To balance an orbiting tray, a crankshaft carries a weight of 6.4 kg mm static moment, opposite its eccentric pin, at up to 3,000 rpm. Taking the top of the bearing block as datum, the shaft is 20 mm in diameter and free from 0 to 15 mm up, where a splash disc begins. It has an M5 thread, 12 mm deep, running in radially at 8 mm up on the pin's side; this must fix the weight's height and angle. The housing's roof is 17 mm up, and a round wall hangs from it at 52 mm radius. Liquid may drip onto the weight. The shop needs 1,000 a year.

With 15 mm of height and 52 mm of radius, a steel half disc is enough: 47.5 mm radius and 12 mm thick gives 2/3 x 47.5³ x 12 x 7.85 g/cm³ = 6.7 kg mm, and the hub on the pin's side takes off 0.3. It sits from 2 to 14 mm up and runs about 4.6 mm inside the wall.

At 3,000 rpm it pulls with 6.4 x 314² / 1,000 = 630 N. Half of this runs round each side of the bore; beside the screw hole, the hub's weakest section, 6 x (12 - 5.5) = 39 mm² carries it at about 8 MPa, so the radial screw only has to locate. The hub is cut flat 16 mm from the axis to seat the screw's head.

S235 plate is laser-cut, then the 5.5 mm screw hole is drilled in a jig. Tumbling and zinc follow. The bore is reamed to 20 H7 last, since 8 µm of zinc on its wall would narrow it by 16 µm, and the weight might not slide on; the bare bore is oiled when the weight is fitted.

CAD program (CadQuery, mm):

```python
"""Counterweight. It lies toward -x, opposite the pin; a screw through the hub into the crankshaft fixes its angle and height.
z = 0 is its underside, 2 mm above the top of the bearing block."""

import cadquery as cq

CLEAR = {3: 3.4, 4: 4.5, 5: 5.5, 6: 6.6, 10: 11}
UPPER_BEARING = (20, 47, 14)
WEIGHT_R = 47.5
WEIGHT_HUB_R = 18
WEIGHT_FLAT = 16
WEIGHT_T = 12

hub = (
    cq.Workplane("XY")
    .circle(WEIGHT_HUB_R)
    .extrude(WEIGHT_T)
    .cut(
        cq.Workplane("XY", origin=(WEIGHT_FLAT, 0, 0))
        .box(WEIGHT_R, WEIGHT_R, WEIGHT_T, centered=(False, True, False))
    )
)
screw_hole = (
    cq.Workplane("YZ", origin=(0, 0, WEIGHT_T / 2))
    .circle(CLEAR[5] / 2)
    .extrude(WEIGHT_R)
)

weight = (
    cq.Workplane("XY")
    .moveTo(0, WEIGHT_R)
    .threePointArc((-WEIGHT_R, 0), (0, -WEIGHT_R))
    .close()
    .extrude(WEIGHT_T)
    .union(hub)
    .cut(cq.Workplane("XY").circle(UPPER_BEARING[0] / 2).extrude(WEIGHT_T))  # H7
    .cut(screw_hole)
)

result = weight
```
